Please design the handle that unlatches a small plug-in module and then pulls it out. In mm, x runs back from the module's front, y from its centre, z up from its underside.

It turns about the line x 1.35, z −0.25, in two bearings at y 3.9–5.2 on each side, each 0.95 wide. The nose beside it is 12.3 wide up to x 2.1, but no more than 11.6 between its underside at z 0.2 and z 1.2, to leave room for a bend; behind that it is 13.7 wide, with its top at z 8.7. A nub on each side, 0.25 high at z 5–6, should hold the handle shut. Opened forward 100°, it rests on ledges that reach from y 5.8 to 6.75, their front edge at x 0.

Opening must press down a latch arm by 0.9, near x 1.4. The arm's top is at z −0.63, within y ±3.2. A soft sleeve, 8 long and 1.6 across, goes on the grip and rests on the nose when shut.

Load: 12.5 N at the grip, pulled or pressed down. Modules sit at 16.25 pitch. 200,000 a year.

One bent wire can be hinge, cam and handle together. I take 0.8 mm stainless spring wire 301, cut and bent on a wire former with a single 1 mm centre-line radius.

The arms stand at y ±6.6, 0.05 mm clear of the nose, so each must spring 0.2 mm to pass its nub. Overall width is 14.0 mm, which leaves 2.25 to the next module.

The two inner ends are bent 18° forward. Over their 2.85 mm reach that gives a throw of 0.93 mm. When the handle opens, they turn downward and press the latch arm down 0.91 mm.

At the top the wire runs back 2.35 mm before it crosses, so the grip lies over the nose. Open, the grip's centre is only 0.6 mm above the pivot's height, so a pull hardly turns the handle.

Pressed down with 12.5 N, each arm bends over its ledge with 12.5 × 8.7 / 2 = 54 N·mm, about 1,080 MPa. Only spring-hard wire takes that.

CAD program (CadQuery, mm):

```python
"""Bail."""

from math import radians, tan
import cadquery as cq

SHEET = 0.15
FIT = 0.05
UNDER = SHEET + FIT
NOSE_TOP = 8.7
FRONT_W = 12.3
WIRE = 0.8
WIRE_R = 1
BAIL_X = 1.35
GRIP_X = 3.7
GRIP_D = 1.6
BAIL_Y, BAIL_Z, GRIP_Z = FRONT_W / 2 + FIT + WIRE / 2, UNDER - FIT - WIRE / 2, NOSE_TOP + GRIP_D / 2
CRANK_Y = 3.3
CRANK_TIP = 0.45
CRANK_ANGLE = 18


def bail_path():
    """Corners of the wire, from one cranked end over the grip to the other."""
    throw = (CRANK_Y - CRANK_TIP) * tan(radians(CRANK_ANGLE))
    half = [(BAIL_X - throw, CRANK_TIP, BAIL_Z), (BAIL_X, CRANK_Y, BAIL_Z), (BAIL_X, BAIL_Y, BAIL_Z), (BAIL_X, BAIL_Y, GRIP_Z), (GRIP_X, BAIL_Y, GRIP_Z)]
    return half + [(x, -y, z) for x, y, z in reversed(half)]


corners = [cq.Vector(*p) for p in bail_path()]

path = cq.Wire.makePolygon(corners).fillet(WIRE_R)

result = (
    cq.Workplane(cq.Plane(origin=corners[0], normal=corners[1] - corners[0]))
    .circle(WIRE / 2)
    .sweep(path, transition="transformed")
)
```
